Each driven wheel of a small factory vehicle sits on a swinging arm. The part wanted here carries the arm's hinge pin under the chassis; 600 a year.

Datum: the pan's flat underside, midway between two locating pins.

- The locating pins are 4 mm in diameter, 8 mm long and 94 mm apart across the vehicle, each with a collar 5.5 x 1 mm at its root.
- Two M6 screws come down through the pan, 64 mm apart on the same line.
- The hinge axis runs straight below that line, 60 mm below the pan.
- The arm's hinge tube is centred below the datum, measures 126 mm over its bush flanges and turns on a 12 mm pin. The pin must not turn.
- Loads at the hinge: 24 N m about the travel direction, with either 200 N along the travel and 19 N m about the vertical, or 160 N along the pin and 28 N m about the vertical.
- Arm and pin are fitted on the bench, before mounting.

A U of 5 mm S235, laser-cut and folded, joins both pin seats in one piece. Its legs stand 127 mm apart inside, leaving 0.5 mm of play at each bush flange.

Folding can't hold two holes in line, so the 12 mm seats are reamed together afterwards in a jig. One then grips the pressed end of the pin. The leg ends are rounded at 15 mm radius, which leaves 9 mm of steel round each seat.

The 30 mm width lies along the travel. There the more loaded leg takes 100 + 19 / 0.132 = 244 N, and 244 x 55 / 750 = 18 MPa. A push of 160 N along the pin bends one leg the weak way, at about 70 MPa, and its 28 N m adds 16 MPa the other way.

The 24 N m pulls one leg down with 24 / 0.132 = 182 N. That bends the web at the screw, 34 mm from the leg's middle, where the nut's hole leaves 21.3 mm of the width: 182 x 34 / 89 = 70 MPa. S235 yields at 235 MPa.

The web has 8.7 mm holes for M6 press nuts. Its 4.2 mm dowel holes open to 7.6 mm at the top, which leads the pins in and clears their collars.

The part in build123d (millimetres):

```python
"""Arm fork. It is bored, and takes its arm and pin, on the bench. Its web is then screwed under the pan, at z = 0, on two dowels."""

from build123d import *

PAN_TOP = 111
PAN_T = 3
PAN_UNDER = PAN_TOP - PAN_T
DOWEL_HOLE, DOWEL_MOUTH = 4.2, 7.6  # the mouth leads the pin in and clears its flange
ARM_Z = 48
BOSS_L = 120
BUSH_BORE = 12
BUSH_FLANGE = (24, 3)
FORK_W, FORK_T, FORK_PLAY = 30, 5, 0.5
FORK_SCREW_PITCH, FORK_DOWEL_PITCH = 64, 94
FORK_L = BOSS_L + 2 * (BUSH_FLANGE[1] + FORK_PLAY + FORK_T)
CLINCH = {3: (6.3, 1.5, 4.2), 4: (7.9, 2, 5.4), 5: (8.7, 2, 6.4), 6: (11, 4, 8.7)}  # body, height, hole
X, Y, Z = Vector(1, 0, 0), Vector(0, 1, 0), Vector(0, 0, 1)
LOW = (Align.CENTER, Align.CENTER, Align.MIN)
SIDES = (-1, 1)


def block(x0, x1, y0, y1, z0, z1, mode=Mode.ADD):
    with Locations(((x0 + x1) / 2, (y0 + y1) / 2, (z0 + z1) / 2)):
        Box(abs(x1 - x0), abs(y1 - y0), abs(z1 - z0), mode=mode)


def drill(points, along, d, depth):
    """Holes that start at the points and run along a direction."""
    with Locations(*[at(p, along) for p in points]):
        Cylinder(d / 2, depth, align=LOW, mode=Mode.SUBTRACT)


def dowel_holes(points, depth):
    """Holes for the pan's dowels, down from the points."""
    drill(points, -Z, DOWEL_HOLE, depth)
    with Locations(*[at(p, -Z) for p in points]):
        Cone(DOWEL_MOUTH / 2, DOWEL_HOLE / 2, (DOWEL_MOUTH - DOWEL_HOLE) / 2, align=LOW, mode=Mode.SUBTRACT)


def flange(start, end, out, up, height, t, ears=0, relief=False):
    """A square bend of inner radius t and its flange. start to end is the outer corner; the sheet runs out into it and
    is folded up. ears lengthen the flat part at both ends; relief frees a flange that ends inside the sheet's edge."""
    start, run = Vector(start), Vector(end) - Vector(start)
    way, bend = run.normalized(), 2 * t
    if relief:
        with BuildSketch(Plane(start, way, up)) as notch:
            inward = -1 if up.cross(way).dot(out) > 0 else 1
            with Locations((run.length / 2, 0)):
                Rectangle(run.length, 2 * bend)
            with Locations((-0.6 * t, inward * t), (run.length + 0.6 * t, inward * t)):
                SlotOverall(5 * t, 1.2 * t, rotation=90)
        extrude(notch.sketch, amount=t, dir=up, mode=Mode.SUBTRACT)
    with BuildSketch(Plane(start, out, out.cross(up))) as corner:
        with Locations((-bend, bend)):
            Circle(bend)
            Circle(t, mode=Mode.SUBTRACT)
            Rectangle(bend, bend, align=(Align.MIN, Align.MAX), mode=Mode.INTERSECT)
    extrude(corner.sketch, amount=run.length, dir=way)
    with BuildSketch(Plane(start - way * ears, out, out.cross(up))) as flat:
        with Locations((0, bend)):
            Rectangle(t, height - bend, align=(Align.MAX, Align.MIN))
    extrude(flat.sketch, amount=run.length + 2 * ears, dir=way)


def at(point, z_dir=Z, x_dir=None):
    """The place of a piece whose origin lies at the point and whose z points that way."""
    return Location(Plane(point, x_dir or (Y if abs(Vector(z_dir).X) > 0.9 else X), z_dir))


def grid(dx, dy, z=0, x=0, y=0):
    """The corners of a rectangle, or the ends of a line if one side is 0."""
    return [(x + i * dx / 2, y + j * dy / 2, z) for i in (SIDES if dx else (0,)) for j in (SIDES if dy else (0,))]


FORK_SCREWS = grid(0, FORK_SCREW_PITCH)
FORK_DOWELS = grid(0, FORK_DOWEL_PITCH)
FORK_DROP = PAN_UNDER - ARM_Z
FORK_HOLES = grid(0, FORK_L, -FORK_DROP)

x, y = FORK_W / 2, FORK_L / 2
with BuildPart() as fork:
    block(-x, x, 2 * FORK_T - y, y - 2 * FORK_T, -FORK_T, 0)
    for s, hole in zip(SIDES, FORK_HOLES):
        flange((-x, s * y, 0), (x, s * y, 0), Y * s, -Z, FORK_DROP, FORK_T)
        with Locations(at(hole, Y * -s)):
            Cylinder(x, FORK_T, align=LOW)
        drill([hole], Y * -s, BUSH_BORE, FORK_T)
    chamfer(fork.edges().filter_by(lambda e: e.is_closed and abs(e.center().Y) > y - 1), 0.5)
    drill(FORK_SCREWS, -Z, CLINCH[6][2], FORK_T)
    dowel_holes(FORK_DOWELS, FORK_T)

result = fork.part
```
